End face of a detachable drone wing, where it meets the fuselage. The wing is a hollow foam shell.

- Section: flat-bottomed, 250 mm chord, about 30 mm high. It must match the fuselage's stub.
- Datum: the joiner's axis for lengths, the flat underside for heights. The leading edge is 80 mm ahead.
- Sleeve of the wing joiner: 17 mm outside, height 10.5.
- Alignment dowel: 6 mm, 110 mm aft, height 9.
- Locking tongue: 42 x 3 mm, centred 43 mm aft, height 5.
- Servo plug, 14 x 8 x 2.8 mm, passed through by hand about 87 mm aft, just above height 3.
- An aerial lead with a 4 mm coupler passes 42 mm forward, height 9, on the right wing.
- Load: the wing's twist at 25 m/s, about 1.8 N m, comes out as a pair of forces on sleeve and dowel.
- Handled and knocked at every assembly, outdoors. 1,000 a year; one pattern should serve left and right.

Foam would crush round the dowel and wear at every assembly, so the panel gets a hard end face. The twist of 1.8 N m over 110 mm puts about 16 N on the dowel. On 2 mm of plywood that is 16 / (6 × 2) = 1.3 MPa, which the wood takes easily.

The rib is laser-cut to the wing's section. One cut places sleeve, dowel and tongue relative to each other, and that decides whether any wing fits any fuselage. The sleeve's hole is 17.2 mm, leaving a glue line of 0.1 mm. The dowel and the tongue get 0.2 mm on each side.

The plug's window is 20 x 10 mm with round corners, large enough to push a mated plug through. A slot of 36 x 12 mm ahead of the joiner passes the aerial's coupler. On the left wing it only saves weight, but one flat pattern then serves both sides. Paint seals the face against dew.

The part in FreeCAD (millimetres):

```python
"""Root rib. Closes the panel. The sketch's x is the wing's y, forward from the joiner's axis; the sketch's y is the wing's z, up from the flat underside. The leads' plugs pass through its windows"""

import FreeCAD as App
import Part
from FreeCAD import Vector

GLUE, SLIP = 0.1, 0.2  # bond line; play on each side where a laser-cut piece slides in
PLY, THIN_PLY = 3, 2
EDGE = 3  # trailing edges, the least that foam fills
WING = [(87, 80, -170, 0), (330, 80, -170, 0), (563, 76, -170, 0), (800, 66, -168, 0), (950, 55, -163, 0), (1075, 42, -158, 0),
        (1130, 30, -155, 0), (1180, 8, -150, 9), (1220, -28, -140, 21), (1240, -62, -129, 30), (1250, -92, -119, 35)]
AIRFOIL_TOP = [(100, 0), (90, 2.8), (80, 5.2), (70, 7.35), (60, 9.15), (50, 10.5), (40, 11.4), (30, 11.7), (20, 11.35), (12, 10.1), (7.5, 8.85), (2.5, 6.4), (0.7, 4.6)]
AIRFOIL_NOSE = [(0, 2.9), (0.5, 1.7), (1.8, 0.7), (3.2, 0.2), (4.5, 0)]
SLEEVE_D = 17
CARBON_Z = 2  # the underside of sleeve and spar
SLEEVE_Z = CARBON_Z + SLEEVE_D / 2
DOWEL_D = 6
DOWEL_Y = -110
DOWEL_Z = 9
TONGUE_Y = (-64, -22)
TONGUE_Z = 3.5
TONGUE_PLAY = 0.5
ROOT_PLUG_Y = -87
ROOT_WINDOW = (20, 10)
CONE_Y = 42


def arcs(points):
    """Arcs through an odd number of points."""
    return [Part.Arc(*points[k:k + 3]).toShape() for k in range(0, len(points) - 2, 2)]


def airfoil(front, back, rise=0):
    """The wing's section as (y, z), from the trailing edge over the top to the start of the flat."""
    chord = front - back
    return [(front - chord * u / 100, rise + chord * v / 100 + EDGE * u / 100) for u, v in AIRFOIL_TOP] + [(front - chord * u / 100, rise + chord * v / 100) for u, v in AIRFOIL_NOSE]


def slot(y, z, length, width):
    """A slot through the rib, centred on (y, z), with its overall length along y."""
    r = width / 2
    h = length / 2 - r
    a, b = Vector(y - h, z - r, 0), Vector(y + h, z - r, 0)
    c, d = Vector(y + h, z + r, 0), Vector(y - h, z + r, 0)
    wire = Part.Wire([
        Part.LineSegment(a, b).toShape(),
        Part.Arc(b, Vector(y + h + r, z, 0), c).toShape(),
        Part.LineSegment(c, d).toShape(),
        Part.Arc(d, Vector(y - h - r, z, 0), a).toShape(),
    ])
    return Part.Face(wire).extrude(Vector(0, 0, THIN_PLY))


points = [Vector(y, z, 0) for y, z in airfoil(*WING[0][1:3])]
outline = Part.Wire(arcs(points[:-1]) + Part.makePolygon([points[-2], points[-1], Vector(WING[0][2], 0, 0), points[0]]).Edges)
rib = Part.Face(outline).extrude(Vector(0, 0, THIN_PLY))

sleeve = Part.makeCylinder(SLEEVE_D / 2 + GLUE, THIN_PLY, Vector(0, SLEEVE_Z, 0))
dowel = Part.makeCylinder(DOWEL_D / 2 + SLIP, THIN_PLY, Vector(DOWEL_Y, DOWEL_Z, 0))
tongue = Part.makeBox(TONGUE_Y[1] - TONGUE_Y[0] + 2 * SLIP, PLY + 2 * SLIP, THIN_PLY,
                      Vector(TONGUE_Y[0] - SLIP, TONGUE_Z - SLIP, 0))
window = Part.makeBox(*ROOT_WINDOW, THIN_PLY, Vector(ROOT_PLUG_Y - ROOT_WINDOW[0] / 2, TONGUE_Z - TONGUE_PLAY, 0))
window = window.makeFillet(3, [e for e in window.Edges if abs(e.CenterOfMass.z - THIN_PLY / 2) < 1e-6])

result = rib.cut([sleeve, dowel, tongue, window, slot(CONE_Y - 4, 13, 36, 12)])
Part.show(result)
```
